- When a circuit breaker's closing spring is charged, this pin on a rotating disc runs against a latch and holds the spring's energy until the breaker is told to close.
- Datum: the disc's face. The disc is 6 mm thick, with a through hole of 10 at a radius of 28.
- The latch is 4 mm thick and lies from 6.3 to 10.3 in front of the disc. Its toe is set for a pin 8 mm in diameter. Along their shafts the latch may shift 0.9 away from the disc or 0.4 toward it, and the disc 0.2 away from the latch.
- The heads of moving link pins pass 13.3 in front.
- The latch's face leans 25° from square to the pin's path, so its force has a lever of 28 x cos 25° = 25.4 about the disc's axis. The spring's push passes that axis at 5.5.
- Steady force: 238 N (1.1 kN x 5.5 / 25.4). Worst: 2.6 kN, if the motor runs on at its 60 N m peak and the spring adds 6 (66 / 0.0254).
- 10,000 blows on one line of contact, which must not wear flat.
- The disc is of case-hardening steel. 25,000 a year.

The latch touches only the pin's outer end, so each length of the pin is shaped for its own task.

The last 5.6 mm are 8 thick, as the latch asks, and overlap it by 0.8 on each side. At the tip a chamfer takes 0.4 of that, and the 0.4 left is too little: latch and disc may shift 0.9 + 0.2 = 1.1 apart, and then 0.7 of the latch's width misses the full pin. The nose must be 0.7 longer and end 11.8 from the disc, which is still 1.5 short of the link pins' heads. Up to the nose a collar of 13 stiffens the pin and seats on the disc, and stops 0.8 short of the latch.

The pin enters the disc by a spigot of 10. There 2.6 kN act 8.3 mm out, or 9.4 with latch and disc shifted apart: 24.4 N m / 98 mm³ = 249 MPa. The spigot is only 3 long in a 6 mm disc, and the rest of the hole is filled by a plug weld from behind.

The pin is cold headed: the collar is upset and the nose drawn down, with no turning. It is of 16MnCr5, and case-hardened to 58 HRC together with the disc once it is welded in, so the weld doesn't soften a finished surface.

The part in build123d (millimetres):

```python
"""Stop pin."""

from functools import cache
from build123d import *

def inset(ends, by):
    return (ends[0] + by, ends[1] - by)


PLATE = 3
PIN_D = 8
CLOSING_LATCH_X = 15.5
CLOSING_LATCH_T = 4
STOP_PIN_SEAT = 10
STOP_DISC_X = 25.8


def outline(*corners):
    """A polygon of corners (u, v), or (u, v, radius) where they are rounded."""
    if sum(p[0] * q[1] - q[0] * p[1] for p, q in zip(corners, corners[1:] + corners[:1])) < 0:
        corners = corners[::-1]
    with BuildSketch(mode=Mode.PRIVATE) as sketch:
        Polygon(*[c[:2] for c in corners], align=None)
        for corner in corners:
            if corner[2:]:
                fillet(sketch.vertices().sort_by_distance((*corner[:2], 0))[0], corner[2])
    return sketch.sketch


def stepped(start, *steps, bore=0, edge=0.4):
    """A turned shape along z: steps (diameter, z of its end), with both ends chamfered."""
    corners, z = [], start
    for d, end in steps:
        corners += [(d / 2, z), (d / 2, end)]
        z = end
    (a, _), (b, _) = corners[0], corners[-1]
    if edge:
        corners = [(a - edge, start), (a, start + edge), *corners[1:-1], (b, z - edge), (b - edge, z)]
    revolve(Plane.XZ * outline((bore / 2, start), *corners, (bore / 2, z)), Axis.Z)


@cache
def make_stop_pin():
    far, near = (STOP_DISC_X - x for x in inset((CLOSING_LATCH_X, CLOSING_LATCH_X + CLOSING_LATCH_T), -0.8))
    with BuildPart() as pin:
        stepped(-PLATE, (STOP_PIN_SEAT, 0), (13, near), (PIN_D, far))
    return pin.part


result = make_stop_pin()
```
